Two rings, each 4 mm wide, turn on a pin made of thin plastic tube, 6.0 mm outside with a 0.25 mm wall. A flanged cap closes one end. This piece keeps the rings on from the other side.

Measured from the capped end:
- The cap's stem inside the tube tapers to 5.2 mm in diameter at 10.0 mm.
- On some pins a second stem comes from the far end, and its tip, also 5.2 mm, reaches to 11.2 mm.
- The piece should find its own place, so that the rings have about 0.6 mm of free play in all, without measuring.
- It is pushed on by hand over the open end and must hold when the toy is lifted by a leg, about 2 N along the pin. Where there is a second stem, the far end is already closed: there the piece goes on before the rings and the cap, from the end that the cap closes later, up to the second stem's tip.
- No glue or screws. 900 a year.

The stem's tip is a ready-made stop, so the collar uses it. Six teeth in the 6.4 mm bore have their crests on 5.7 mm and press the tube's inside in to 5.2 mm. That dent can't pass the tip.

The crests are 1.2 mm long, which just fills the room between the two tips. The collar is 4 mm wide, so its face lies 1.4 mm ahead of the teeth's front edge, at 8.6 mm. Two 4 mm rings then have 0.6 mm of play. On a pin with a second stem the collar sits the other way round: its teeth's front edge stops on that stem's tip, at 11.2 mm, their square backs lie at 10.0 mm and its rear face at 8.6 mm. The play is the same, and the rings push the collar against its stop.

The teeth slope on the side that goes on first and are square behind, so they bite against the way back. Six stand close enough together to keep the wall from bowing out between them. I expect about 15 N of hold when new, to be tested.

It prints flat in PETG, square backs up, without support.

CAD program (FreeCAD, mm):

```python
"""Collar. It goes on with its -z face first, and its teeth bite against the way back.

z = 0 is the collar's middle, which sits 10.6 mm from the pin's capped end.
"""

import FreeCAD as App
import Part
from FreeCAD import Vector

STRAW_D = 6
STRAW_WALL = 0.25
STRAW_BORE = STRAW_D - 2 * STRAW_WALL
PEG_D = STRAW_BORE + 0.1  # it stretches the straw's cut end 1.8%
RING_D = 9
RING_W = 4
RUNNING_PLAY = 0.3
RING_BORE = PEG_D + 2 * STRAW_WALL + RUNNING_PLAY  # every ring runs on a straw that a cap's stem fills out to 6.1
LEAD_IN = 0.3
COLLAR_TEETH = 6  # so close together that the straw's wall can't bow out between them
RIB_D = STRAW_D - 0.3  # over the crests of ribs and teeth, which dent the straw
RIB_L = 1.2  # of a crest
RIB_ARC = 24


def grip_rib(barbed):
    """One rib of a tight bore, with a lead-in at each end; a barbed one has a square back toward +z."""
    root, crest, half = RING_BORE / 2 + LEAD_IN, RIB_D / 2, RING_W / 2 - LEAD_IN
    outline = [(root, -half), (root, RIB_L / 2 if barbed else half), (crest, RIB_L / 2), (crest, -RIB_L / 2)]
    points = [Vector(x, 0, z) for x, z in outline]
    profile = Part.Face(Part.makePolygon(points + points[:1]))
    return profile.revolve(Vector(0, 0, 0), Vector(0, 0, 1), RIB_ARC)


ribs = COLLAR_TEETH
barbed = True

rib = grip_rib(barbed)
base = Vector(0, 0, -RING_W / 2)
ring = Part.makeCylinder(RING_D / 2, RING_W, base).cut(Part.makeCylinder(RING_BORE / 2, RING_W, base))
mouths = [e for e in ring.Edges if isinstance(e.Curve, Part.Circle) and abs(e.Curve.Radius - RING_BORE / 2) < 0.01]
ring = ring.makeChamfer(LEAD_IN, mouths)

start_angle = 180 / ribs - RIB_ARC / 2
teeth = [rib.rotated(Vector(0, 0, 0), Vector(0, 0, 1), start_angle + i * 360 / ribs) for i in range(ribs)]

result = ring.fuse(teeth).removeSplitter()
Part.show(result)
```
